- Carries the tool drive of a robot's wrist and swings ±115° in a fork. Origin: wrist centre; y is the bend axis, x points to the tool.
- Bend reducer: output face at y = 22, Ø44, eight M4 threads on Ø34. Its fixed Ø58 nose reaches in to y = 25 and runs in a 58 × 66 × 4 seal.
- Trunnion: Ø57 flange on a seat at y = −24, Ø44 spigot, six M3 on Ø51.
- Tool reducer's carrier: seat at x = 44, Ø28 spigot reaching x = 20, eight M3 on Ø65, outside Ø72.
- Two mitre gears, Ø21.4, mesh at the origin in grease, which is filled and vented through M10 × 1 plugs.
- The fork's cheeks are 75 apart; its throat is at x = −65.
- Peak torque: bend 43 N m, tool 33.
- A zero mark for the bend, and a mark by which to set the tool reducer's cover, which carries the tool turn's zero.
- 300 a year.

The gears only mesh well if the two axes cross squarely, so all the seats are cut in one block of 6061-T6, in three set-ups. The finished piece is 84 × 72 × 80 mm. A casting would save little metal at this size and would still need every face machined.

It is 72 wide, which leaves 1.5 mm to each cheek. The back is rounded to R40 about the bend axis, so it keeps its distance from the fork as it swings.

One Ø44 bore from the trunnion's side is both gear room and spigot seat. It stops at y = 16, which leaves a 6 mm web against the bend reducer. The eight M4 screws go in through that bore before the trunnion closes it. Ø59 recesses on both sides clear the reducer's nose and the trunnion's flange.

The two grease ports lie at the back, 55° above and below the middle. Of two Ø3 holes, one marks the bend's zero and the other shows how to set the tool reducer's cover.

The model, in CadQuery:

```python
"""Wrist housing."""

import math
import cadquery as cq

LEAD = 0.5  # lead-in chamfer of seats and spigots
M3_THREAD = 7
PITCH = {3: 0.5, 4: 0.7, 5: 0.8, 6: 1, 8: 1.25, 10: 1.5, 12: 1.75, 16: 2, 20: 2.5}  # ISO 261 coarse
CLEAR = {3: 3.4, 4: 4.5, 5: 5.5, 6: 6.6, 8: 9, 10: 11, 16: 18, 20: 22}  # ISO 273
POINT = math.tan(math.radians(90 - 118 / 2))  # height of a drill's point over its radius


class MARK:  # a pair of these holes across each joint lines up at its zero
    d = 3
    depth = 2.5
    over = 3


SLIM_W = 4


class SW5:
    out = 44
    face = 30
    out_circle = 34
    out_screws = 8
    out_m = 4


class SW6:
    od = 72
    circle = 65
    screws = 8


class PLUG:  # DIN 908 and DIN 906 grease plugs, their ports and ways
    m = 10
    pitch = 1
    thread = 11


class FORK:
    half = 52


class WRIST:
    r = 40
    half = 36
    shoulder = 36
    front = 44
    recess = 59
    seal = 66
    floor = 24
    bore = 44
    web = 16
    nose_bore = 28
    ports = 55


class TRUNNION:
    circle = 51


def polar(r, angle):
    return r * math.cos(math.radians(angle)), r * math.sin(math.radians(angle))


def spun(points):
    """The solid that an outline of (radius, z) sweeps round Z."""
    return cq.Workplane("XZ").polyline(points).close().revolve(360, (0, 0, 0), (0, 1, 0))


def tap_drill(m, pitch=None):
    return round(m - (pitch or PITCH[m]) + 0.01, 1)


def drilled(m, depth):
    """How deep the hole under a blind thread is drilled."""
    return depth + max(3 * PITCH[m], 2)


def tapped(m, depth):
    """A thread at its major diameter, with the drilled hole and its point below."""
    r, end = tap_drill(m) / 2, -drilled(m, depth)
    return spun([(0, 0), (m / 2, 0), (m / 2, -depth), (r, -depth), (r, end), (0, end - r * POINT)])


def wrist_outline():
    """The wrist housing seen along the bend axis: round behind, and as wide as the tool reducer's carrier in front."""
    half = SW6.od / 2
    reach = math.hypot(WRIST.shoulder, half)
    a = math.degrees(math.atan2(half, WRIST.shoulder) + math.acos(WRIST.r / reach))
    return (
        cq.Workplane("XZ")
        .moveTo(*polar(WRIST.r, a))
        .threePointArc((-WRIST.r, 0), polar(WRIST.r, -a))
        .lineTo(WRIST.shoulder, -half)
        .lineTo(WRIST.shoulder, half)
        .close()
    )


w = WRIST
housing = wrist_outline().extrude(w.half, both=True)

# nose and its bore
housing = housing.union(
    cq.Workplane("YZ", origin=(w.shoulder, 0, 0)).circle((SW6.od - 0.4) / 2).extrude(w.front - w.shoulder)
)
nose_r = w.nose_bore / 2
housing = housing.cut(
    cq.Workplane("XY")
    .polyline([(12, 0), (12, nose_r), (w.front - LEAD, nose_r), (w.front, nose_r + LEAD), (w.front, 0)])
    .close()
    .revolve(360, (0, 0, 0), (1, 0, 0))
)

# seal seat, recess and pilot of the J5 output
pilot_r = SW5.out / 2
pilot_end = FORK.half - SW5.face
output_side = [
    (0, w.half),
    (w.seal / 2 + LEAD, w.half),
    (w.seal / 2, w.half - LEAD),
    (w.seal / 2, w.half - SLIM_W),
    (w.recess / 2, w.half - SLIM_W),
    (w.recess / 2, w.floor),
    (pilot_r + LEAD, w.floor),
    (pilot_r, w.floor - LEAD),
    (pilot_r, pilot_end),
    (0, pilot_end),
]
housing = housing.cut(cq.Workplane("XY").polyline(output_side).close().revolve(360, (0, 0, 0), (0, 1, 0)))

# recess and bore of the trunnion
trunnion_side = [
    (0, -w.half),
    (w.recess / 2, -w.half),
    (w.recess / 2, -w.floor),
    (w.bore / 2 + LEAD, -w.floor),
    (w.bore / 2, -w.floor + LEAD),
    (w.bore / 2, w.web),
    (0, w.web),
]
housing = housing.cut(cq.Workplane("XY").polyline(trunnion_side).close().revolve(360, (0, 0, 0), (0, 1, 0)))

# zero marks
mark = spun([(0, MARK.over), (MARK.d / 2, MARK.over), (MARK.d / 2, -MARK.depth), (0, -MARK.depth - MARK.d / 2 * POINT)])
housing = housing.cut(mark.translate((0, 7 - w.half, w.r)))
housing = housing.cut(mark.translate((w.front - 4, 0, SW6.od / 2)))  # on top of the wrist housing: the tool reducer's cover is set with its upper screw in line with this

# grease goes into the gear room by one port and out by the other
port_r = PLUG.m / 2
way_r = tap_drill(PLUG.m, PLUG.pitch) / 2
port = spun([
    (0, w.r),
    (port_r, w.r),
    (port_r, w.r - PLUG.thread),
    (way_r, w.r - PLUG.thread),
    (way_r, w.bore / 2 - 2),
    (0, w.bore / 2 - 2),
])
for side in (-1, 1):
    angle = 180 + side * w.ports
    housing = housing.cut(port.rotate((0, 0, 0), (0, 1, 0), 90 - angle))

# screws of the J5 output
housing = housing.cut(
    cq.Workplane("XZ", origin=(0, w.floor, 0))
    .polarArray(SW5.out_circle / 2, 180 / SW5.out_screws, 360, SW5.out_screws)
    .circle(CLEAR[SW5.out_m] / 2)
    .extrude(w.floor - w.web)
)

# threads for the trunnion and for the tool reducer's case
thread = tapped(3, M3_THREAD).val()
housing = housing.cut(
    cq.Workplane("XZ", origin=(0, -w.floor, 0))
    .polarArray(TRUNNION.circle / 2, 30, 360, 6)
    .eachpoint(lambda loc: thread.moved(loc), useLocalCoordinates=True)
)
housing = housing.cut(
    cq.Workplane("YZ", origin=(w.front, 0, 0))
    .polarArray(SW6.circle / 2, 180 / SW6.screws, 360, SW6.screws)
    .eachpoint(lambda loc: thread.moved(loc), useLocalCoordinates=True)
)

result = housing
```
